Nineteen loose tapered rollers in a wheel bearing need to be kept evenly spaced, and kept on the inner ring when a mechanic lifts it out of the hub. All positions are from one apex on the bearing's axis. The rollers' axes lean at 13.45°; each roller is 5.9 mm in diameter at 91.8 mm along its axis and 6.6 mm at 102.6 mm. Outside them is the outer ring's raceway, a 15.3° half-angle cone from 88 to 99.8 mm along the bearing axis. The inner ring has a 38.3 mm rib from 87.3 to 88.8 mm and a 46.5 mm rib from 100 to 104 mm. The part must touch neither ring. It may reach from 85 to 104 mm, within 50 mm diameter below 88 mm. It carries no wheel load, only the rollers' weight and nudging, in grease at up to 120 °C. Make 500,000 a year, cheaply.

A conical basket of 1 mm DC01 sheet fits the narrow space between the rollers' centres and the outer raceway. Its half-angle is 14.35°, between the rollers' 13.45° and the raceway's 15.3°, which leaves 0.5 mm to the outer ring. Sheet steel stands the 120 °C, and presswork suits the cost.

The windows taper from 5.8 to 5.2 mm, 0.7 to 0.8 mm narrower than the rollers, so none can fall outward. Rollers therefore go in from inside, and the bars are pressed to their final line once the inner ring is in. At that line a roller can move out only 0.2 mm, while its small end must rise about 0.6 mm to let the 38.3 mm rib past. The cage is therefore made, and modelled, with its bars bowed 0.45 mm outward near the small end. That lets a roller's small end rise at least 0.65 mm, and opens the windows there to 5.35 mm until the bars are pressed. The gaps given here are those at the final line. The bars' inner edges are coined to a 30° slope that leaves each roller 0.1 mm a side; each end has at least 0.15 mm.

At the small end the sheet turns inward as a flange with a 39.5 mm bore, 0.6 mm clear of the rib. A rim about 2.2 mm high closes the large end. Window corners are R 0.3. The cage is drawn, coined and cut, its bars are bowed, and it is deburred and phosphated.

The model, in FreeCAD:

```python
"""Cage as made, with its bars bowed outward. Its large end is up; z = 0 is 88 mm above the apex."""

from math import cos, radians, sin, tan

import FreeCAD as App
import Part
from FreeCAD import Vector

OUTSIDE = 59.131
END_PLAY = 0.08  # as set by the spindle's nut
APEX = -88
CUP_ANGLE = 15.3
CONE_ANGLE = 11.6
ROLLER_TILT = (CUP_ANGLE + CONE_ANGLE) / 2
ROLLER_TAPER = (CUP_ANGLE - CONE_ANGLE) / 2
ROLLERS = 19
ROLLER_LENGTH = 10.8
LARGE_SLANT = 102.6
SMALL_SLANT = LARGE_SLANT - ROLLER_LENGTH
ROLLER_CORNER = 0.4
FILM = END_PLAY * sin(radians(CUP_ANGLE)) / 2  # what the end play leaves between a roller and each raceway
SHEET = 1
CAGE_ANGLE = 14.35
RIM_Z = 13.7  # the rim is trimmed level, not square to the wall
FLANGE_Z = -1
FLANGE_BEND = 1
FLANGE_BORE = 39.5
WINDOW_LARGE, WINDOW_SMALL = 5.8, 5.2
WINDOW_CORNER = 0.3
WINDOW_PLAY = 0.15  # at each end of a roller
WINDOW_FROM, WINDOW_TO = SMALL_SLANT - WINDOW_PLAY, LARGE_SLANT + WINDOW_PLAY
BAR_SLOPE, BAR_PLAY, BAR_LAND = 30, 0.1, 0.15  # coined where the bars touch the rollers, and so far beyond
COIN_RUN = 2  # past a roller's flank the coining runs out along the axis, so that its punch can leave
BOW = 0.45  # of the bars, outward near the small end; pressed to their final line once the inner ring is in
BOW_ASIDE = BOW * sin(radians(180 / ROLLERS))  # what the bow moves a bar away from the middle of its window


def on_cone(angle, slant, out=0):
    """(r, z) at a slant on the cone of that half-angle, or standing out from it."""
    a = radians(angle)
    return slant * sin(a) + out * cos(a), APEX + slant * cos(a) - out * sin(a)


def at_height(angle, z, out=0):
    """(r, z) at the height z on the cone of that half-angle, or standing out from it."""
    a = radians(angle)
    return (z - APEX) * tan(a) + out / cos(a), z


def roller_r(slant):
    return slant * tan(radians(ROLLER_TAPER)) - FILM


def make_ridges():
    """The two ridges that coin a window's bars, in its pocket's frame."""
    flank_end = LARGE_SLANT - ROLLER_CORNER
    shifts = [
        (WINDOW_FROM, BOW * cos(radians(180 / ROLLERS)), BOW_ASIDE),  # the coining goes out with the bars
        (flank_end, 0, 0),
        (flank_end + COIN_RUN, -COIN_RUN * sin(radians(ROLLER_TILT)), 0),
    ]
    sections = []
    for slant, out, aside in shifts:
        x2 = roller_r(slant) + BAR_PLAY
        x1 = x2 - 2 * SHEET
        y1, y2 = -BAR_LAND, 2 * SHEET - BAR_LAND
        section = Part.makePolygon(
            [Vector(x1, y1, 0), Vector(x2, y1, 0), Vector(x2, y2, 0), Vector(x1, y2, 0), Vector(x1, y1, 0)]
        )
        section.Placement = App.Placement(Vector(out, aside, slant), App.Rotation(Vector(0, 0, 1), 90 - BAR_SLOPE))
        sections.append(section)
    ridge = Part.makeLoft(sections, True, True)
    return Part.makeCompound([ridge, ridge.mirror(Vector(0, 0, 0), Vector(0, 1, 0))])


def fillet_circle(shape, point, radius):
    """Fillet the circular edge that runs through (r, z)."""
    r, z = point
    edges = [
        e
        for e in shape.Edges
        if isinstance(e.Curve, Part.Circle) and abs(e.Curve.Radius - r) < 1e-4 and abs(e.Curve.Center.z - z) < 1e-4
    ]
    return shape.makeFillet(radius, edges)


SILL_Z, HEAD_Z = on_cone(CAGE_ANGLE, WINDOW_FROM, SHEET)[1], on_cone(CAGE_ANGLE, WINDOW_TO)[1]
SILL_HALF = WINDOW_SMALL / 2 + BOW_ASIDE
WINDOW = [(-SILL_HALF, SILL_Z), (SILL_HALF, SILL_Z), (WINDOW_LARGE / 2, HEAD_Z), (-WINDOW_LARGE / 2, HEAD_Z)]

inner, outer = at_height(CAGE_ANGLE, FLANGE_Z + SHEET), at_height(CAGE_ANGLE, FLANGE_Z, SHEET)
rim = at_height(CAGE_ANGLE, RIM_Z, SHEET), at_height(CAGE_ANGLE, RIM_Z)
# the bow starts from the flange's bend and is gone at the rollers' large ends
bow_outer = on_cone(CAGE_ANGLE, WINDOW_FROM, SHEET + BOW), on_cone(CAGE_ANGLE, LARGE_SLANT, SHEET)
bow_inner = on_cone(CAGE_ANGLE, LARGE_SLANT), on_cone(CAGE_ANGLE, WINDOW_FROM, BOW)

# origin of a pocket's frame at the apex, z along its roller, x outward
pocket = App.Placement(Vector(0, 0, APEX), App.Rotation(Vector(0, 1, 0), ROLLER_TILT))
ridges = make_ridges()
ridges.Placement = pocket

profile = [(FLANGE_BORE / 2, FLANGE_Z), outer, *bow_outer, *rim, *bow_inner, inner, (FLANGE_BORE / 2, FLANGE_Z + SHEET)]
wire = Part.makePolygon([Vector(r, 0, z) for r, z in profile + profile[:1]])
cage = Part.Face(wire).revolve(Vector(0, 0, 0), Vector(0, 0, 1), 360)
cage = fillet_circle(cage, outer, FLANGE_BEND + SHEET)
cage = fillet_circle(cage, inner, FLANGE_BEND)

wire = Part.makePolygon([Vector(0, y, z) for y, z in WINDOW + WINDOW[:1]])
window = Part.Face(wire).extrude(Vector(OUTSIDE / 2, 0, 0))
window = window.makeFillet(WINDOW_CORNER, [e for e in window.Edges if e.BoundBox.XLength > 1])

for k in range(ROLLERS):
    turn = k * 360 / ROLLERS
    cage = cage.cut(window.rotated(Vector(0, 0, 0), Vector(0, 0, 1), turn))
    cage = cage.cut(ridges.rotated(Vector(0, 0, 0), Vector(0, 0, 1), turn))

result = cage
Part.show(result)
```
